A hand lever has to hold a drone's door shut in flight, through vibration. Four a year, two for each door; the doors are at opposite ends, and one design should suit both.

Take the pivot as datum, x towards the door, y up. The lever turns on a 7.92 mm journal, 5.15 mm long under its flange. That length also holds a 1.6 mm washer and a spring 0.55 mm high. The door carries a round post, 10 mm across, at x = 52 mm, y = 0, taken at the middle of the lever's thickness. On one door the post stands square to the lever; on the other it leans 7° outward, away from the pivot. A foam seal pushes the post away from the pivot; allow 100 N. The lever lifts 60° to release, and there its back must meet an 8 mm post at x = −6.7, y = 22.4 mm.

Closing the lever should pull the door in by the last millimetre or so. It lives outdoors.

The lever must use the seal's push to stay shut. It is a flat plate with a notch, open below, that drops over the post.

The notch's mouth starts 58.75 mm from the pivot and narrows to a hump at 57.25 mm, which draws the door in by 1.5 mm. Past the hump is a pocket at 57.7 mm. The seal pushes the post into it, against the slope behind the hump, and the lever can't lift until the post is drawn back 0.41 mm.

The journal leaves 3 mm for the thickness, and the stop post sets the width at 26 mm. Above the notch 8 mm of metal remain. With 100 N on the post it sees about 32 MPa, so 6061-T6 is ample.

It is laser-cut with the bore left small, then reamed to 8 mm for a close fit, and anodised black. The plate has no front or back, so turned over it fits the other door. Through 3 mm of plate the leaning post takes up 10.4 mm, and the notch is 11 mm wide.

CAD program (CadQuery, mm):

```python
"""Latch."""

from math import acos, asin, cos, sin
import cadquery as cq

FITTING_W = 26
LATCH_REACH = 52
LATCH_END = 68
LATCH_T = 3
BUSH_D = 8
LATCH_POCKET, LATCH_DRAW = 0.7, 1.5  # the keeper sinks behind a hump in the notch, and the mouth draws the door shut
KEEPER_D = 10


def make_latch():
    """The door's push holds the keeper in a pocket past the hump, and so turns the latch shut."""
    half, roof = FITTING_W / 2, KEEPER_D / 2
    near, crest, far = LATCH_REACH - roof - 0.3, LATCH_REACH + roof + 0.25, LATCH_REACH + roof + LATCH_POCKET
    angle, mouth = acos(crest / far), crest + LATCH_DRAW
    hump = (crest * cos(angle), -crest * sin(angle))
    notch = (
        cq.Workplane("XY")
        .polyline([(near, roof), (near, 0), (near - 3, -half), (mouth * cos(asin(half / mouth)), -half), hump, (far, 0), (far, roof)])
        .close()
        .extrude(LATCH_T / 2, both=True)
        .edges("|Z and >Y")
        .fillet(3)
    )
    return (
        cq.Workplane("XY", origin=(-half, 0, 0))
        .box(LATCH_END + half, FITTING_W, LATCH_T, centered=(False, True, True))
        .edges("|Z")
        .fillet(4)
        .faces(">Z")
        .workplane(origin=(0, 0, 0))
        .hole(BUSH_D)
        .cut(notch)
    )


result = make_latch()
```
